With the power off, a technician winds a wafer aligner's lift by a small knob in the deck. In normal use the knob must be covered, so that nothing from the lift's screw gets out near the wafer.

Datum: the knob's axis, on the deck's top face; x right, y rearward. In mm:
- The knob is 15 across and stands 4 above the deck, in a 20 hole.
- Two button-head screws of nickel-plated steel hold the deck at (13, 7.5) and (-13, -7.5). Their heads are 5.7 across and 1.65 high.
- The clamp's arms turn overhead, 9 above the deck.
- The rear box begins 24 behind the axis.
- The cover must come off and go back by hand, without tools, and must not slide about.
- It is wiped with isopropanol.
- 300 a year.

The deck's two steel screw heads can hold the cover as well as place it. Over each is a 6.1 mm pocket with a 6 x 2 mm magnet glued in its bottom. On 0.05 mm of glue the magnet's face is 1.85 mm up, just above the 1.65 mm head, so the pull is strong. The magnet pockets are 3.9 mm deep. At 3.7 mm the two could touch: 0.05 mm of glue and a magnet 0.1 mm too thick take more than the 0.05 mm that this would leave between them, and the cover would then stand 0.1 mm off the deck. The deeper pockets leave 0.1 mm free even then. The pocket fits round the head with 0.2 mm to spare on each side, which stops the cover from sliding.

A middle pocket, 20 mm across and 4.5 mm deep, clears the knob by 0.5 mm above and 2.5 mm round it. The roof over it is 1.5 mm thick. That makes the cover 6 mm high, 3 mm below the turning arms. It must rise 4 mm to pass the knob, so an arm that has stopped over it is first turned aside by hand.

The outline is 40 mm square, with 2.5 mm chamfers on its corners, and ends 4 mm before the rear box.

I mill it from 6061-T6 plate and anodise it. All three pockets open downward, so they are cut from one side and the top stays smooth for wiping.

CAD program (build123d, mm):

```python
"""Knob cover."""

from math import cos, radians, sin
from build123d import *

UP = (0, 0, 1)
DOWN = (0, 0, -1)
CUT, CENTRE = Mode.SUBTRACT, [(0, 0)]


def polar(radius, *angles):
    return [(radius * cos(radians(a)), radius * sin(radians(a))) for a in angles]


def pair(half, middle=0):
    return middle - half, middle + half


def corners(xs, ys):
    return [(xs[0], ys[0]), (xs[1], ys[0]), (xs[1], ys[1]), (xs[0], ys[1])]


def spots(way, level, points):
    """Places of holes and screws on the face that looks along way; points give the other two coordinates."""
    k = [abs(v) for v in way].index(1)
    return [Plane((*p[:k], level, *p[k:]), z_dir=way).location for p in points]


GLUE_GAP = 0.1
KNOB_COVER_W, KNOB_COVER_H, KNOB_COVER_CORNER = 40, 6, 2.5
KNOB_ROOM, KNOB_ROOM_H, KNOB_COVER_SCREWS = 20, 4.5, polar(15, 30, 210)
MAGNET_D, MAGNET_T, MAGNET_Z = 6, 2, 1.9  # 0.25 over the screw head, for glue and a thick magnet


def outline(points, plane=Plane.XY):
    """A sketch through corners (a, b) or (a, b, radius)."""
    with BuildSketch(plane) as sketch:
        Polygon(*[p[:2] for p in points], align=None)
        for a, b, radius in (p for p in points if len(p) == 3):
            fillet(sketch.vertices().sort_by_distance((a, b, 0))[0], radius)
    return sketch.sketch


def slab(points, z0, z1, mode=Mode.ADD):
    extrude(outline(points, Plane.XY.offset(z0)), z1 - z0, dir=UP, mode=mode)


def block(xs, ys, zs, radius=0, mode=Mode.ADD):
    slab([(*c, radius) if radius else c for c in corners(xs, ys)], *zs, mode)


def disc(d, z0, z1, points=CENTRE, mode=Mode.ADD):
    with Locations(*[(*p, (z0 + z1) / 2) for p in points]):
        Cylinder(d / 2, z1 - z0, mode=mode)


def drill(places, d, depth):
    with Locations(*places):
        Cylinder(d / 2, depth, align=(Align.CENTER, Align.CENTER, Align.MAX), mode=CUT)


with BuildPart() as part:
    block(pair(KNOB_COVER_W / 2), pair(KNOB_COVER_W / 2), (0, KNOB_COVER_H))
    chamfer(part.edges().filter_by(Axis.Z), KNOB_COVER_CORNER)
    disc(KNOB_ROOM, 0, KNOB_ROOM_H, mode=CUT)
    drill(spots(DOWN, 0, KNOB_COVER_SCREWS), MAGNET_D + GLUE_GAP, MAGNET_Z + MAGNET_T)

result = part.part
```
